Housing for the nose camera of a racing quadcopter. The pilot tilts it by hand, and it stays where it is set. Datum: the tilt axis where it crosses the lens axis; "ahead" is toward the lens.

- It hangs between two walls 28.5 mm apart, on an M2 screw through each. The screws reach 2.5 mm in, are tightened to hold by friction, and are often readjusted.
- Each wall has a slot 2 mm deep and 2.8 mm wide, on a 4.7 mm radius below the axis. Its centre line covers 56 degrees, the middle of it 31.5 degrees ahead of straight down. The slots must end the tilt at level and at 45 degrees up.
- Circuit board: 23.4 x 22.6 x 1 mm, front face 2.7 mm behind the axis. It has holes at two opposite corners, upper left and lower right seen from behind, 9.6 mm sideways and 9.1 mm up or down.
- Lens holder: 14 mm across, ending 12 mm ahead.
- A separate cover closes the back, 5.5 mm behind.
- Frequent crashes; 1,500 a year.

Friction at the walls holds the angle, so the case bears on them with two flat pads, 28.5 mm over both. The rest is 27 mm wide and swings clear. Screws that are often turned would wear out plastic threads, so each pad has a 3 mm hole for a brass insert, with a boss behind it.

A curved lug on each side, 2.4 mm wide and 1.2 mm long, runs in the wall's slot. At 16 degrees long it leaves the 45 degrees of travel.

The body is a box, 27 x 26 mm at the back, that narrows to 16.8 mm round a 14.2 mm opening for the lens holder. Walls are 1.3 mm, thinning to 1.1 mm toward the nose. The board lies on the pivot bosses and on two corner bosses, which have 1.75 mm pilots for tapping screws that also hold the cover.

It is moulded in ABS and opens toward the back. Its sides lean 1.5 degrees for release, and two slides form lugs and insert holes. The top wall has a notch.

CAD program (build123d, mm):

```python
"""Camera case. The origin is the brief's datum; z points ahead along the lens axis, y up."""

import math
from build123d import *

CAGE_GAP = 28.5
TILT_SLOT_R = 4.7
TILT_SLOT_LEVEL = 261
CASE, CASE_R, CASE_WALL, CASE_BACK, CASE_WAIST, CASE_DRAFT = (27, 26), 3, 1.3, -5.5, 0.7, 1.5
NOSE_W, NOSE_R, NOSE_Z = 16.8, 7.8, 12
PIVOT_PAD = (-6.5, 3, 3)
PIVOT_BOSS = (3.4, 5.4)
INSERT_D = 3
LUG_W, LUG_ARC, LUG_L = 2.4, 16, 1.2  # the stop of the tilt
SENSOR_Z = -2.7
HOLDER_D = 14
CASE_NOTCH, NOTCH_DRAFT = (7.8, 4.5), 3.5  # in the top wall: width, front end; the mould shuts along its sides
CASE_SCREWS = [(9.6, 9.1), (-9.6, -9.1)]
CASE_BOSS = 4.6
CASE_PILOT = 1.75
CASE_PILOT_Z = 3.3
UP = (Align.CENTER, Align.CENTER, Align.MIN)


def rounded(corners):
    """A face from corners (x, y, radius)."""
    points, runs = [Vector(x, y) for x, y, _ in corners], []
    for k, (p, (_, _, r)) in enumerate(zip(points, corners)):
        a, b = (points[k - 1] - p).normalized(), (points[(k + 1) % len(points)] - p).normalized()
        half = math.radians(a.get_angle(b)) / 2
        runs.append((p + a * (r / math.tan(half)), p + (a + b).normalized() * (r / math.sin(half) - r), p + b * (r / math.tan(half))) if r else (p,))
    edges = [Edge.make_three_point_arc(*run) for run in runs if len(run) > 1]
    edges += [Edge.make_line(runs[k - 1][-1], run[0]) for k, run in enumerate(runs)]
    face = Face(Wire(edges))
    return face if face.normal_at().Z > 0 else -face


def both_sides(half):
    """Corners of the +x side, followed by their mirror image."""
    return half + [(-x, *rest) for x, *rest in reversed(half)]


def kidney(radius, width, arc):
    with BuildSketch() as slot:
        with BuildLine(mode=Mode.PRIVATE):
            path = CenterArc((0, 0), radius, -arc / 2, arc)
        SlotArc(path, width)
    return slot.sketch


CASE_TAPER = 2 * (CASE_WAIST - CASE_BACK) * math.tan(math.radians(CASE_DRAFT))


def case_body(wall):
    """The case's skirt and pyramid, less a wall."""
    with BuildPart() as body:
        for z, width, height, radius in ((CASE_BACK, *CASE, CASE_R), (CASE_WAIST - wall / 4, CASE[0] - CASE_TAPER, CASE[1] - CASE_TAPER, CASE_R), (NOSE_Z - wall, NOSE_W + wall, NOSE_W + wall, NOSE_R)):
            with BuildSketch(Plane.XY.offset(z)):
                RectangleRounded(width - 2 * wall, height - 2 * wall, radius - wall)
        loft(ruled=True)
    return body.part


def case_outside():
    bottom, top, front = PIVOT_PAD
    with BuildPart() as outside:
        add(case_body(0))
        with BuildSketch(Plane.YZ):  # pads that the two walls clamp
            add(rounded([(bottom - 0.2, CASE_BACK, 0), (top + 0.2, CASE_BACK, 0), (top, front, 2.5), (bottom, front, 1.5)]))
        extrude(amount=CAGE_GAP / 2, both=True)
        with BuildSketch(Plane.YZ):
            add(kidney(TILT_SLOT_R, LUG_W, LUG_ARC), rotation=TILT_SLOT_LEVEL - 90)
        extrude(amount=CAGE_GAP / 2 + LUG_L, both=True)
    return outside.part


def corner_bosses():
    """Round each case screw and out into its corner."""
    with BuildSketch() as bosses:
        with PolarLocations(0, 2):
            with Locations(tuple(v - CASE_BOSS / 2 for v in CASE_SCREWS[0])):
                RectangleRounded(2 * CASE_BOSS, 2 * CASE_BOSS, CASE_BOSS / 2, align=Align.MIN)
    return bosses.sketch


def case_notch():
    width, front = CASE_NOTCH
    with BuildPart() as notch:
        with BuildSketch(Plane.XZ.offset(-HOLDER_D / 2 - 1)):
            add(rounded(both_sides([(width / 2 + (front - CASE_BACK) * math.tan(math.radians(NOTCH_DRAFT)), CASE_BACK, 0), (width / 2, front, 1)])))
        extrude(amount=-CASE[1] / 2)
    return notch.part


def case_room():
    with BuildPart() as room:
        add(case_body(CASE_WALL))
        Cylinder(HOLDER_D / 2 + 0.1, NOSE_Z, align=UP)
        with BuildSketch(Plane.XY.offset(SENSOR_Z)):  # bosses, on which the sensor board lies
            with GridLocations(CAGE_GAP, 0, 2, 1):
                RectangleRounded(2 * PIVOT_BOSS[0], PIVOT_BOSS[1], 1)
            add(corner_bosses())
        extrude(amount=NOSE_Z - SENSOR_Z, taper=-0.6, mode=Mode.SUBTRACT)
        with BuildSketch(Plane.XY.offset(SENSOR_Z)):
            with Locations(*CASE_SCREWS):
                Circle(CASE_PILOT / 2)
        extrude(amount=CASE_PILOT_Z - SENSOR_Z)
    return room.part


with BuildPart() as case:
    add(case_outside())
    add(case_room(), mode=Mode.SUBTRACT)
    add(case_notch(), mode=Mode.SUBTRACT)
    Cylinder(INSERT_D / 2, CAGE_GAP, rotation=(0, 90, 0), mode=Mode.SUBTRACT)

result = case.part
```
